- Hinge for one finger of a gripper; the finger swings through 36°.
- Datum: the middle of the hand, along the hinge axis.
- The palm has two printed arms, each from 8.5 to 19 mm either side of the datum.
- The finger is a printed fork whose two arms lie outside these, from 19.5 to 24.5 mm on either side.
- Holes in palm and finger will be made to suit the pin, with 0.1 and 0.3 mm of play.
- Worst load: 110 N across the axis, shared by the finger's two arms.
- It must stay in place under shaking, yet come out with hand tools when a finger breaks.
- Mud and damp hands; no lubrication. 5 a year.

Each finger arm pushes with 55 N, centred 3 mm outside the palm's face. A 4 mm pin then sees 55 × 3 / 6.3 = 26 MPa. Even if the soft palm bears only at the middle of its arm, 8 mm away, it is about 72 MPa. So 4 mm is ample.

I use ground bar of 303 stainless. It resists mud, machines easily, and its ground skin is already a good running surface, so the lathe only faces the ends and cuts two grooves.

The grooves are 3.2 mm across and 0.7 wide, for standard E-clips, which come off with a screwdriver. Their inner edges stand 24.7 mm from the middle, leaving 0.2 mm of play beside each finger arm. They lie outside the loaded length, so the notch costs no strength. The pin is 54 mm long, which leaves solid metal beyond each clip.

CAD program (build123d, mm):

```python
"""Finger pin."""

from collections import namedtuple
from build123d import *

Servo = namedtuple("Servo", "length width depth nose horn_d horn_h horn_pcd horn_thread socket")
SMALL_SERVO = Servo(46.5, 28.5, 34, 11.25, 20.5, 2.5, 16, 2, -16)
FINGER_T = 5
FINGER_Z = SMALL_SERVO.depth / 2 + SMALL_SERVO.horn_h
PIN_D = 4
PIN_GROOVE_D = 3.2
PIN_GROOVE_W = 0.7
LEAD_IN = 0.4
Round = namedtuple("Round", "outside inside", defaults=((),))


def stepped(steps, side):
    """The line (r, z) along the outside (side 1) or the bore (side -1) of a turned piece, with a lead-in at each end."""
    line = [(d / 2, z) for d, *span in steps for z in span]
    (r0, z0), (r1, z1) = line[0], line[-1]
    first = [(r0 - side * LEAD_IN, z0), (r0, z0 + LEAD_IN)] if r0 else []
    last = [(r1, z1 - LEAD_IN), (r1 - side * LEAD_IN, z1)] if r1 else []
    return (first or line[:1]) + line[1:-1] + (last or line[-1:])


def turned(shape):
    inside = shape.inside or [(0, shape.outside[0][1], shape.outside[-1][2])]
    with BuildSketch(Plane.XZ) as half:
        Polygon(*stepped(shape.outside, 1), *reversed(stepped(inside, -1)), align=None)
    revolve(half.sketch, Axis.Z)


PIN_GRIP = FINGER_Z + FINGER_T + 0.2
PIN_GROOVES, PIN_END = [(-PIN_GRIP - PIN_GROOVE_W, -PIN_GRIP), (PIN_GRIP, PIN_GRIP + PIN_GROOVE_W)], 27
FINGER_PIN = Round([(PIN_D, -PIN_END, PIN_GROOVES[0][0]), (PIN_GROOVE_D, *PIN_GROOVES[0]), (PIN_D, -PIN_GRIP, PIN_GRIP),
                    (PIN_GROOVE_D, *PIN_GROOVES[1]), (PIN_D, PIN_GROOVES[1][1], PIN_END)])
shape = FINGER_PIN

with BuildPart() as piece:
    turned(shape)

result = piece.part
```
